- Carries a safety scanner in its hood, under 2 kg, at a corner of a driverless cart.
- Datum: cart centre, x across, y along.
- The corner is cut away above height 309. The part rests on the top edges of the side skirt (outer face x 1,440, open from y 1,790) and the end plate (outer face y 1,990, open from x 1,300). A beam's face stands at x 1,300.
- The hood's foot is 84 wide and looks outward at 45°. Its M5 × 8 screws, through 3 mm of foot, stand at (1,410.5, 1,981.8) and (1,455.8, 1,936.5).
- Two 6 mm leads go down behind the scanner through push-in grommets, hole 16.
- Contact edges reach x 1,520 and y 2,060; stay inside them.
- The scanner must not shift if someone leans on it.

The shelf has to close the cut-away corner and reach out under the hood. One flat plate does both, resting on the two edges and welded to them.

I use 6 mm S235, laser-cut. It takes the M5 threads directly: an 8 mm screw passes 3 mm of foot and engages 5, so no nuts are needed underneath.

The inner part covers the whole opening, from x 1,300 and y 1,790. From there the plate widens to x 1,500 and y 2,035, which stays 20 and 25 mm inside the contact edges. Four of the five corners that stick out past the body are rounded to 30 and 40 mm, because people walk by. The fifth, at x 1,450 and y 1,790, stands 10 mm out from the skirt, and left sharp it could catch a leg. It is rounded to 10 mm, which takes up 7 mm of that edge and so ends clear of the skirt's face.

The two 16 mm lead holes lie 140 mm behind the hood's wall and 29 mm apart. They come down inside the skirts, and the leads have room to bend on the way.

The model, in CadQuery:

```python
"""Scanner shelf. x and y are the cart's; z = 0 is the underside, at height 309."""

import math
import cadquery as cq

SIDES = (-1, 1)
PLATE_T = 10
END_Y = 1990
SKIRT_X = 1440
SKIRT_T = 6
RECESS_Y = 1790
MAIN_OUT = 1300
GROMMET_D = 16
SHELF_OUTLINE = [(MAIN_OUT, RECESS_Y), (SKIRT_X + PLATE_T, RECESS_Y, 10), (1500, 1940, 40), (1500, 2000, 30), (1465, 2035, 30), (1400, 2035, 40), (MAIN_OUT, END_Y)]
HOOD_AT = (1460, 1986)
SHELF_LEAD = 140
HOOD_HOLES = [(-38, s * 32) for s in SIDES]


def polar(radius, angle):
    return radius * math.cos(math.radians(angle)), radius * math.sin(math.radians(angle))


# The hood stands at 45 degrees; its holes and leads are placed in its own frame.
HOOD_PLANE = cq.Plane(origin=(*HOOD_AT, 0), xDir=(1, 1, 0), normal=(0, 0, 1))
SHELF_LEADS_AT = [polar(-SHELF_LEAD, s * 6) for s in SIDES]


def outline(points, height):
    """A polygon plate; a third number rounds that corner."""
    plate = cq.Workplane("XY").polyline([p[:2] for p in points]).close().extrude(height)
    for x, y, radius in (p for p in points if len(p) > 2):
        corner = cq.selectors.NearestToPointSelector((x, y, height / 2))
        plate = plate.edges("|Z").edges(corner).fillet(radius)
    return plate


def holes(d, depth, at):
    return cq.Workplane(HOOD_PLANE).pushPoints(at).circle(d / 2).extrude(depth)


shelf = (
    outline(SHELF_OUTLINE, SKIRT_T)
    .cut(holes(5, SKIRT_T, HOOD_HOLES))
    .cut(holes(GROMMET_D, SKIRT_T, SHELF_LEADS_AT))
)

result = shelf
```
